The thumb of a prosthetic hand swings on an upright shaft and leans on a cross axis. This part joins the two. Heights count from the shaft's collar, on which it stands, and distances outward from the shaft's axis.

- Shaft: 5 mm, 6.4 mm long above the collar, with a 1.5 mm cross hole at 3.2 mm height, drilled in the outward direction.
- Thumb pivot: a fixed 3 mm pin, 13 mm long, 5 mm out and 15.5 mm up.
- Crank pin: the same size, 11.4 mm out and 11.5 mm up.
- The thumb's drive, 8 mm wide with a round end of 8.5 mm radius about the pivot, leans between the pins' supports.
- A fixed 2.5 mm stop pin stands 7 mm from the shaft's axis and reaches 2.7 mm above the collar. It must end an 83° swing on both sides.
- Loads: 137 N on the crank pin, 0.6 N m about the shaft.
- 250 a year, exposed to sweat.

Two pins with a drive between them ask for a fork on a boss. The slot is 8.3 mm wide, which gives the drive 0.15 mm on each side. Its floor is 6.5 mm above the collar, half a millimetre below the drive's round end.

The cheeks are 2.35 mm thick, for a width of 13 mm that matches the pins. The crank pin's 137 N presses their holes with only about 11 MPa, so aluminium 7075 will do, and the pins are pressed straight into it.

The boss has a flat back, which is also the stop. At either end of an 83° swing the pin stands 41.5° off the square to that face: 7 × cos 41.5° less the pin's radius puts the face 4 mm from the axis. That leaves 1.5 mm of wall behind the shaft's bore. A 1.5 mm cross hole takes a spring pin through boss and shaft.

Profile and pin holes are milled from one side, slot and bore from above. Black anodising protects it from sweat.

CAD program (CadQuery, mm):

```python
"""Thumb carrier. The shaft's axis is z, with its collar at z = 52; y points outward."""

import math
import cadquery as cq

PIN_FIT = 0.02
LEAD_IN, EYE_LEAD_IN = 0.3, 0.2
WIDE_CUTTER_R = 2.1
KNUCKLE_W = 8
SIDE_PLAY = 0.15
PIVOT_D = 3
LONG_PIN = 13
LARGE_BUSH = (5, 7, 5)
THUMB_OUT = 5
THUMB_Z = 67.5
THUMB_LEAN = 36
THUMB_CRANK = -4
THUMB_CRANK_R = 7.5
CARRIER_W, CARRIER_BOTTOM, CARRIER_FLOOR, CARRIER_BOSS_R = LONG_PIN, 52, 58.5, 4
CROSS_PIN_D = 1.5
CROSS_PIN_Z = 55.2


def polar(r, angle):
    return r * math.cos(math.radians(angle)), r * math.sin(math.radians(angle))


def heading(a, b):
    return math.degrees(math.atan2(b[1] - a[1], b[0] - a[0]))


def belt(plane, *circles):
    """The outline of a band drawn anticlockwise round circles (x, y, r); a negative r is a hollow."""
    lines = []
    for (x0, y0, r0), (x1, y1, r1) in zip(circles, circles[1:] + circles[:1]):
        nx, ny = polar(1, heading((x0, y0), (x1, y1)) - math.degrees(math.acos((r0 - r1) / math.dist((x0, y0), (x1, y1)))))
        lines.append(((x0 + r0 * nx, y0 + r0 * ny), (x1 + r1 * nx, y1 + r1 * ny)))
    start, end = lines[0]
    outline = cq.Workplane(plane).moveTo(*start).lineTo(*end)
    for a, b in lines[1:]:
        outline = outline.tangentArcPoint(a, relative=False).lineTo(*b)
    return outline.tangentArcPoint(start, relative=False).close()


def lead_in(diameter, mouth, inward, depth=LEAD_IN):
    """The cutter that chamfers the mouth of a bore."""
    return cq.Solid.makeCone(diameter / 2 + depth, diameter / 2, depth, cq.Vector(*mouth), cq.Vector(*inward))


CRANK_Y, CRANK_Z = polar(THUMB_CRANK_R, -THUMB_LEAN - THUMB_CRANK)
CARRIER_CRANK = (THUMB_OUT + CRANK_Y, THUMB_Z + CRANK_Z)


def carrier_outline():
    r = CARRIER_BOSS_R
    return belt(
        "YZ",
        (0.5 - r, CARRIER_BOTTOM + 0.5, 0.5),
        (r - 1, CARRIER_BOTTOM + 1, 1),
        (r + WIDE_CUTTER_R, CARRIER_FLOOR - 1.5, -WIDE_CUTTER_R),
        (*CARRIER_CRANK, 2.9),
        (THUMB_OUT, THUMB_Z, 3.6),
        (1 - r, CARRIER_FLOOR, 1),
    )


pivots = [(THUMB_OUT, THUMB_Z), CARRIER_CRANK]

carrier = (
    carrier_outline()
    .pushPoints(pivots)
    .circle((PIVOT_D - PIN_FIT) / 2)
    .extrude(CARRIER_W / 2, both=True)
)

knuckle_slot = cq.Workplane("XY", origin=(0, 0, CARRIER_FLOOR)).box(
    KNUCKLE_W + 2 * SIDE_PLAY, 40, 20, centered=(True, True, False)
)
bush_bore = (
    cq.Workplane("XY", origin=(0, 0, CARRIER_BOTTOM))
    .circle(LARGE_BUSH[0] / 2)
    .extrude(CARRIER_FLOOR - CARRIER_BOTTOM)
)
cross_pin_bore = (
    cq.Workplane("XZ", origin=(0, CARRIER_BOSS_R, CROSS_PIN_Z))
    .circle(CROSS_PIN_D / 2)
    .extrude(2 * CARRIER_BOSS_R)
)

carrier = (
    carrier.cut(knuckle_slot)
    .cut(bush_bore)
    .cut(cross_pin_bore)
    .cut(lead_in(CROSS_PIN_D, (0, CARRIER_BOSS_R, CROSS_PIN_Z), (0, -1, 0), EYE_LEAD_IN))
    .cut(lead_in(LARGE_BUSH[0], (0, 0, CARRIER_BOTTOM), (0, 0, 1)))
)
for y, z in pivots:
    for side in (1, -1):
        carrier = carrier.cut(lead_in(PIVOT_D - PIN_FIT, (side * CARRIER_W / 2, y, z), (-side, 0, 0)))

result = carrier
```
